Job: close the rear of a servo motor, hold its rear bearing, carry encoder and power connector. Sizes in mm from the front joint face and shaft axis; rear face at 24.8; left as seen from the rear, angles counterclockwise from the right in that view.

- Frame: 123.99 lip, 5.5 long, sealed against spray; 6 mm dowel standing out 4 at radius 68, 240°; four M5 screws entering 11.4 at radius 68, from 30° every 90°.
- Bearing liner: 51.07 outside, from 4 to 20.8, loaded with 1350 N.
- Encoder: 26 pilot; 3 mm peg 20 left; M3 at radius 28.5 (90°, 210°, 330°) and 45 (45°, 135°, 235°, 305°).
- Connector box: seat 68.5 above axis, 58 wide, centred 13.5 left; M3 at 51 x 16.8. Beneath it a 17 x 6 plug passes down, back to 18.1, beside an M4 earth screw 27.5 left at 11.3.
- Winding board: 82 to 118 diameter, back to 12.1.
- Yearly need: 20,000.

Many faces on one body at this volume call for a die casting, here A380 with a 4 mm floor. A slide in the die forms the upper opening.

The bearing boss reaches forward inside the winding board. It is 58 mm across at its front, which leaves 3.5 mm round the liner's 51 mm seat, and four diagonal ribs tie its root to the rim. The liner is pressed in from the front against a step; behind it a 26 mm opening centres the encoder.

The joint bore is 124 mm, with a 126.4 mm step for an O-ring. The dowel enters a slot that is long toward the axis, so only the bore centres.

The connector's pad stands 3.5 mm above the body. Its window, about 20 x 12.6 mm, lets the plug through. The earth screw sits in a pocket 3.7 mm deep, which sinks its terminal below the pad. The M5 threads are 13 mm deep for 11.4 mm of screw.

The model, in CadQuery:

```python
"""Rear bracket. z = 0 is the front joint face; z runs to the rear, y up, and x to the right as seen from the rear."""

import math
import cadquery as cq

DRAFT = 1
CORE_DRAFT = 3
STOCK = 0.5  # on every face that is machined
LEAD_IN = 0.5
ROOT_R = 0.6  # in the inside corners of castings
EDGE_BREAK = 0.3  # where a turned face that lies open meets the cast skin
SIDE = 130
ARM_W = 85
SCOOP_R = 13
ARM_EDGE_R = 2
TIE_R = 68  # circle of the body screws and dowels
TIE_ANGLE = 30
DOWEL_ANGLE = 240
TIE_HOLE = 5.5
DOWEL_SLOT = (6.05, 6.5, 6)  # width, length toward the axis, depth: the dowel only clocks, the register centres
REGISTER_D = 124
LIP_L = 5.5
REGISTER_DEPTH = LIP_L + 0.3
ROOM_R = 61.5  # as cast
GLAND_D = 126.4
GLAND_W = 2
FLANGE_L = 17
RIB_W = 3
SCREW_BOSS_D = 9
FRAME_L = 38.5
BRACKET_AT = FLANGE_L + FRAME_L
BRACKET_L = 24.8
BRACKET_WALL = 4
TIE_CORE = 4
ARM_POCKET = ((29.5, 60), (37.8, 54.4), 5)  # ends and width
BRACKET_RIB_H = 5
REAR_BOSS_D = 58
REAR_BOSS_START = 4
ENCODER_PILOT_D = 26
PAD_TOP = 68.5
WINDOW = (20, 12.6)  # the phase plug goes through it
WINDOW_SHIFT = 0.6  # behind the middle of the pad
EARTH_AT = (14, -1.1)  # on the pad, beside the window
EARTH_POCKET = (9, 3.7)  # width and depth: the terminal stays 3 above the phase plug however it turns
BOX_OFFSET = 13.5
FOOT_W = 58
FOOT_SCREWS = (51, 16.8)
REAR_BEARING = (20, 47, 14, 28.6)  # 6204
REAR_BEARING_AT = 59.8
LINER_D = 51
WAVE_WASHER = (39.2, 46.6, 0.6, 2.2)  # bore, outside, sheet, working height
SHIM = (37, 46.7, 0.3)  # DIN 988 37 x 47
BASE_PEG_AT = (-20, 0)
BASE_PEG_HOLE = (3.1, 2.5)
BASE_SCREW_R = 28.5
BASE_SCREW_ANGLE = 90
CAN_SCREW_R = 45
CAN_ANGLES = (45, 135, 235, 305)  # uneven: the cover fits only with its receptacle up
SOCKET = {3: (0.5, 5.5, 3, 2.5), 4: (0.7, 7, 4, 3), 5: (0.8, 8.5, 5, 4)}
M3_CORE = 2.4  # as cast
TIE_TAP = (5, 13, 15)
M3_TAP = (3, 6.7, 7.5)
SHORT_M3_TAP = (3, 5.3, 6.1)
EARTH_TAP = (4, 13.5, 14.5)  # through the wall


def polar(radius, angle):
    return (radius * math.cos(math.radians(angle)), radius * math.sin(math.radians(angle)))


def circle_of(radius, count, start):
    return [polar(radius, start + k * 360 / count) for k in range(count)]


def corners(width, height, x=0, y=0):
    return [(x + i * width / 2, y + j * height / 2) for i, j in ((1, 1), (-1, 1), (-1, -1), (1, -1))]


def slope(height, angle=CORE_DRAFT):
    return height * math.tan(math.radians(angle))


TIE_POINTS = circle_of(TIE_R, 4, TIE_ANGLE)
SPARE_POINTS = circle_of(TIE_R, 4, DOWEL_ANGLE)
DOWEL_POINT = SPARE_POINTS[0]
CAN_POINTS = [polar(CAN_SCREW_R, angle) for angle in CAN_ANGLES]
BASE_POINTS = circle_of(BASE_SCREW_R, 3, BASE_SCREW_ANGLE)
PAD_PLANE = cq.Plane(origin=(-BOX_OFFSET, PAD_TOP, BRACKET_L / 2), xDir=(-1, 0, 0), normal=(0, 1, 0))
REAR_SEAT_END = REAR_BEARING_AT + REAR_BEARING[2] + WAVE_WASHER[3] + SHIM[2] - BRACKET_AT


def outline(points):
    """The sketch inside an outline given as (x, y), or (x, y, fillet)."""
    sketch = cq.Sketch().polygon([point[:2] for point in [*points, points[0]]])
    for x, y, blend in (point for point in points if len(point) == 3):
        sketch = sketch.reset().vertices(cq.selectors.NearestToPointSelector((x, y, 0))).fillet(blend)
    return sketch.reset()


def turned(points):
    """The solid of revolution about z of an outline given as (radius, z), or (radius, z, fillet)."""
    return cq.Workplane("XZ").placeSketch(outline(points)).revolve(360, (0, 0, 0), (0, 1, 0))


def tapped_hole(size, thread, drilled):
    """A blind tapped hole that goes down from z = 0."""
    core = (size - SOCKET[size][0]) / 2
    return turned([(0, 0), (size / 2, 0), (size / 2, -thread), (core, -thread), (core, -drilled), (0, -drilled - slope(core, 20))])


def inside_corners(solid):
    """The sharp edges at which two faces of a part form a hollow."""
    sides = {}
    for face in solid.Faces():
        for edge in face.Edges():
            sides.setdefault(edge.hashCode(), (edge, []))[1].append(face.normalAt(edge.positionAt(0.5)))
    hollow = []
    for edge, normals in sides.values():
        if len(normals) == 2:
            a, b = normals
            # stepping out of one face and into the other stays in the material only at a hollow
            if a.cross(b).Length > 0.3 and solid.isInside(edge.positionAt(0.5) + (a - b) * 0.01):
                hollow.append(edge)
    return hollow


def register_bore(face, way):
    """Outline (radius, z) of the bore that takes a lip of the frame and its O-ring, going in from a joint face."""
    return [(GLAND_D / 2 + 0.3, face), (GLAND_D / 2, face + way * 0.3), (GLAND_D / 2, face + way * GLAND_W), (REGISTER_D / 2 + 0.3, face + way * GLAND_W),
            (REGISTER_D / 2, face + way * (GLAND_W + 0.3)), (REGISTER_D / 2, face + way * REGISTER_DEPTH)]


def bracket_bearing_bore():
    seat = LINER_D / 2
    return [(seat + LEAD_IN, REAR_BOSS_START), (seat, REAR_BOSS_START + LEAD_IN), (seat, REAR_SEAT_END), (ENCODER_PILOT_D / 2, REAR_SEAT_END), (ENCODER_PILOT_D / 2, BRACKET_L)]


def bracket_slide():
    """The room that the die's slide leaves in the pad: the window for the phase plug, a pocket for the earth screw, and leads for the box's screws."""
    width, depth = EARTH_POCKET

    def start():
        return cq.Workplane(PAD_PLANE).workplane(offset=3 * STOCK)

    opening = cq.Sketch().push([(0, WINDOW_SHIFT)]).rect(WINDOW[0] + 0.4, WINDOW[1]).reset().vertices().fillet(2).reset()
    window = start().placeSketch(opening).extrude(-17, taper=2)
    pocket = start().pushPoints([(EARTH_AT[0] - width / 2, EARTH_AT[1])]).slot2D(2 * width, width).extrude(-(depth + 3 * STOCK), taper=2)
    leads = start().pushPoints(corners(*FOOT_SCREWS)).circle(M3_CORE / 2).extrude(-(SHORT_M3_TAP[2] + 3 * STOCK), taper=2)
    return window.union(pocket).union(leads)


def bracket_section():
    """At the parting: the body's section with the pad for the connector box."""
    end, arm = SIDE / 2, ARM_W / 2
    top = PAD_TOP + STOCK + slope(BRACKET_L + STOCK, DRAFT)
    left, right = -BOX_OFFSET - FOOT_W / 2, -BOX_OFFSET + FOOT_W / 2  # the left side is flush with the arm
    return outline([
        (arm, end, ARM_EDGE_R), (right, end), (right, top), (left, top),
        (-arm, arm, SCOOP_R), (-end, arm, ARM_EDGE_R), (-end, -arm, ARM_EDGE_R),
        (-arm, -arm, SCOOP_R), (-arm, -end, ARM_EDGE_R), (arm, -end, ARM_EDGE_R),
        (arm, -arm, SCOOP_R), (end, -arm, ARM_EDGE_R), (end, arm, ARM_EDGE_R),
        (arm, arm, SCOOP_R),
    ])


def bracket_room():
    floor = BRACKET_L - BRACKET_WALL
    return turned([(0, -STOCK), (ROOM_R, -STOCK), (ROOM_R - slope(floor, 2), floor, 1), (0, floor)])


def arm_pocket(back):
    (x1, y1), (x2, y2), width = ARM_POCKET
    return (
        cq.Workplane("XY", origin=(0, 0, back))
        .pushPoints([((x1 + x2) / 2, (y1 + y2) / 2)])
        .slot2D(math.hypot(x2 - x1, y2 - y1) + width, width, math.degrees(math.atan2(y2 - y1, x2 - x1)))
        .extrude(-(back - TIE_TAP[2] - 2.5), taper=2)
        .faces("<Z").edges().fillet(ROOT_R)
    )


def bracket_casting():
    floor, back = BRACKET_L - BRACKET_WALL, BRACKET_L + STOCK
    boss, seat, pilot = REAR_BOSS_D / 2, LINER_D / 2 - STOCK, ENCODER_PILOT_D / 2 - STOCK
    hub = turned([(0, REAR_BOSS_START), (boss, REAR_BOSS_START), (boss + slope(floor - REAR_BOSS_START, 2), floor, 1.5), (boss + 4, floor), (boss + 4, floor + 1), (0, floor + 1)])
    bore = turned([(0, 0), (seat, 0), (seat - slope(REAR_SEAT_END, DRAFT), REAR_SEAT_END - STOCK, 0.8), (pilot, REAR_SEAT_END - STOCK), (pilot - slope(BRACKET_WALL), back), (0, back)])
    casting = (
        cq.Workplane("XY", origin=(0, 0, -STOCK))
        .placeSketch(bracket_section())
        .extrude(back + STOCK, taper=DRAFT)
        .cut(bracket_room())
        .union(hub)
    )
    rib_l, rib_w, rib_h = ROOM_R - boss + 2, RIB_W + 0.5, BRACKET_RIB_H - 1
    for angle in range(45, 360, 90):  # ribs from the bearing boss to the rim
        casting = casting.union(
            cq.Workplane("XY", origin=(0, 0, floor))
            .transformed(rotate=(0, 0, angle))
            .center((boss + ROOM_R) / 2, 0)
            .rect(rib_l, rib_w)
            .workplane(offset=-rib_h)
            .rect(rib_l - 2 * slope(rib_h), rib_w - 2 * slope(rib_h))
            .loft(ruled=True)
        )
    casting = casting.union(  # bosses behind the encoder's screws
        cq.Workplane("XY", origin=(0, 0, floor))
        .pushPoints(CAN_POINTS + BASE_POINTS)
        .circle(SCREW_BOSS_D / 2 - 0.8)
        .extrude(-BRACKET_RIB_H, taper=CORE_DRAFT)
    )
    casting = casting.newObject(inside_corners(casting.solids().val())).fillet(ROOT_R)
    for points, size in ((SPARE_POINTS, TIE_HOLE), (TIE_POINTS, TIE_CORE)):  # the arms are cored from both ends
        casting = casting.cut(
            cq.Workplane("XY", origin=(0, 0, -STOCK)).pushPoints(points).circle(size / 2).extrude(TIE_TAP[2] + STOCK, taper=DRAFT)
        )
    pocket = arm_pocket(back)
    for side in (pocket, pocket.mirror("YZ")):
        for angle in range(0, 360, 90):
            casting = casting.cut(side.rotate((0, 0, 0), (0, 0, 1), angle))
    return casting.cut(bore).cut(bracket_slide())


inner = ROOM_R - 1
joint = turned([(SIDE, 0), *register_bore(0, 1), (inner, REGISTER_DEPTH), (inner, -1), (SIDE, -1)])
bore = turned([(0, REAR_BOSS_START), *bracket_bearing_bore(), (SIDE, BRACKET_L), (SIDE, BRACKET_L + 1), (0, BRACKET_L + 1)])
tie, earth, deep, short = (tapped_hole(*hole) for hole in (TIE_TAP, EARTH_TAP, M3_TAP, SHORT_M3_TAP))

bracket = bracket_casting().cut(joint).cut(bore)
bracket = bracket.cut(cq.Workplane(PAD_PLANE).rect(SIDE, SIDE).extrude(10))
bracket = (
    bracket.faces(">Z").edges()
    .filter(lambda e: math.hypot(e.positionAt(0.5).x, e.positionAt(0.5).y) > ENCODER_PILOT_D)
    .chamfer(EDGE_BREAK)
)
for x, y in TIE_POINTS:
    bracket = bracket.cut(tie.rotate((0, 0, 0), (1, 0, 0), 180).translate((x, y, 0)))

slot_width, slot_length, slot_depth = DOWEL_SLOT
bracket = bracket.cut(cq.Workplane("XY").pushPoints([DOWEL_POINT]).slot2D(slot_length, slot_width, DOWEL_ANGLE).extrude(slot_depth))
bracket = bracket.cut(earth.val().moved(PAD_PLANE.location * cq.Location((*EARTH_AT, -EARTH_POCKET[1]))))
bracket = bracket.cut(cq.Workplane("XY", origin=(*BASE_PEG_AT, BRACKET_L)).circle(BASE_PEG_HOLE[0] / 2).extrude(-BASE_PEG_HOLE[1]))
for x, y in CAN_POINTS + BASE_POINTS:
    bracket = bracket.cut(deep.translate((x, y, BRACKET_L)))
for x, y in corners(*FOOT_SCREWS):
    bracket = bracket.cut(short.val().moved(PAD_PLANE.location * cq.Location((x, y, 0))))

result = bracket
```
